Each wheel of a small rover is steered by a vertical spindle above it and driven by a motor inside it. This part hangs the wheel from the spindle.
- Datum: steering axis, z = 0 on the spindle's lower face.
- Spindle: face 30 across, four M5 threads on a 20 circle at 45°, centring nose 10 across and 3 long.
- Wheel: tyre 210 across and 146 wide, its middle on the steering axis, axle along x at z = -124.
- Motor carrier: flat face at x = -80, four M4 threads at y = ±10, 27.75 above and below the axle.
- The motor's leads come out on the axle's line, through a rubber grommet for an 18 hole.
- Load: 220 N up through the tyre, three times that in a drop.
- Four a year; stones and dust.

The wheel's load acts on the steering axis and the carrier's face lies 80 beside it, so the part is an angle that carries a steady bending moment down its leg. Bent plate does that in one piece; a welded corner would sit at the full moment.

I take 8 mm 5052-H32, which bends well, 40 wide. The moment is 220 N × 84 mm = 18.5 N m. The weakest section is at the upper carrier screws, where two 4.5 holes leave 31 mm: 56 MPa, and 168 MPa in a drop, under the sheet's typical yield of about 190. The guaranteed yield is only 130 to 160, by the standard that the sheet is sold to, so a soft sheet may take a slight set beside the holes in such a drop. It doesn't fold: the section bends right through only at one and a half times its yield, 195 MPa or more.

The inside radius is 12, one and a half times the thickness, so the bend doesn't crack. The top clears the tyre by 11 and the leg by 7. Both ends are rounded to the full width, which leaves no corners to catch on stones.

The centring hole and the screw holes are drilled after bending, so an error in the bend's place doesn't move the axle. An error in its angle still tilts the axle by as much, so the leg is trued to a square before drilling.

CAD program (build123d, mm):

```python
"""Wheel bracket."""

import math
from functools import cache
from typing import NamedTuple
from build123d import *

class Bore(NamedTuple):
    """A drilled hole. With thread, d is the major diameter and thread the tapped length."""
    at: tuple
    along: tuple
    d: float
    depth: float
    thread: float = 0
    reamed: bool = False
    countersink: float = 0


X = (1, 0, 0)
Z = (0, 0, 1)
DOWN = (0, 0, -1)
SIDES = (-1, 1)
PITCH = {2: 0.4, 2.5: 0.45, 3: 0.5, 4: 0.7, 5: 0.8, 6: 1, 8: 1.25}
CLEAR = {2: 2.4, 2.5: 2.9, 3: 3.4, 4: 4.5, 5: 5.5, 6: 6.6, 8: 9}
STEER_Z = 277
STEER_CIRCLE = 20
TYRE = 210
AXLE_Z = TYRE / 2
BRACKET_PILOT, BRACKET_WIRE = 10.2, 18
BRACKET_W, BRACKET_T, BRACKET_BEND, BRACKET_IN, BRACKET_TOP, BRACKET_TAIL = 40, 8, 12, 80, -48, 40
CARRIER_SCREWS = (20, 55.5)


def on(point, normal=Z, x_dir=None):
    """A place whose z points along normal."""
    return (Plane(point, x_dir, normal) if x_dir else Plane(point, z_dir=normal)).location


def polar(radius, angle):
    return radius * math.cos(math.radians(angle)), radius * math.sin(math.radians(angle))


def circle_of(diameter, count, start=0):
    return [polar(diameter / 2, start + k * 360 / count) for k in range(count)]


def corners(width, height, centre=(0, 0)):
    return [(centre[0] + a * width / 2, centre[1] + b * height / 2) for a in SIDES for b in SIDES]


def rods(d, z0, z1, points=((0, 0),), frame=Location(), mode=Mode.ADD):
    """Round bars along the frame's z."""
    with Locations(*[frame * Pos(x, y, (z0 + z1) / 2) for x, y in points]):
        Cylinder(d / 2, abs(z1 - z0), mode=mode)


def holes(d, z0, z1, points=((0, 0),), frame=Location()):
    rods(d, z0, z1, points, frame, Mode.SUBTRACT)


def drill(bores):
    for bore in bores:
        frame, core = on(bore.at, bore.along), bore.d - (PITCH[bore.d] if bore.thread else 0)
        holes(core, -1, bore.depth, frame=frame)
        with Locations(frame * Pos(0, 0, bore.depth + 0.15 * core)):
            Cone(core / 2, 0, 0.3 * core, mode=Mode.SUBTRACT)
        if bore.thread:
            holes(bore.d, -1, bore.thread, frame=frame)
        if bore.countersink:
            with Locations(frame * Pos(0, 0, bore.countersink / 8)):
                Cone(bore.countersink / 2, bore.countersink / 4, bore.countersink / 4, mode=Mode.SUBTRACT)


BRACKET_DROP = STEER_Z + BRACKET_TOP - AXLE_Z
BRACKET_HOLES = [*(Bore((x, y, 0), DOWN, CLEAR[5], BRACKET_T + 1) for x, y in circle_of(STEER_CIRCLE, 4, 45)),
                 *(Bore((-BRACKET_IN - BRACKET_T, y, z), X, CLEAR[4], BRACKET_T + 1) for y, z in corners(*CARRIER_SCREWS, (0, -BRACKET_DROP)))]


@cache
def make_wheel_bracket():
    """Its top lies on z = 0 about the steering axis; the leg goes down on the -x side."""
    side = Plane.YZ.offset(-BRACKET_IN - BRACKET_T).location
    with BuildPart() as bracket:
        with BuildSketch(Plane.XZ) as bend:
            Polygon((0, 0), (-BRACKET_IN - BRACKET_T, 0), (-BRACKET_IN - BRACKET_T, -BRACKET_DROP - BRACKET_TAIL + BRACKET_W / 2),
                    (-BRACKET_IN, -BRACKET_DROP - BRACKET_TAIL + BRACKET_W / 2), (-BRACKET_IN, -BRACKET_T), (0, -BRACKET_T), align=None)
            fillet(bend.vertices().sort_by_distance((-BRACKET_IN, -BRACKET_T))[0], BRACKET_BEND)
            fillet(bend.vertices().sort_by_distance((-BRACKET_IN - BRACKET_T, 0))[0], BRACKET_BEND + BRACKET_T)
        extrude(amount=BRACKET_W / 2, both=True)
        rods(BRACKET_W, -BRACKET_T, 0)
        rods(BRACKET_W, 0, BRACKET_T, [(0, -BRACKET_DROP - BRACKET_TAIL + BRACKET_W / 2)], side)
        holes(BRACKET_PILOT, -BRACKET_T, 0)
        holes(BRACKET_WIRE, 0, BRACKET_T, [(0, -BRACKET_DROP)], side)
        drill(BRACKET_HOLES)
    return bracket.part


result = make_wheel_bracket()
```
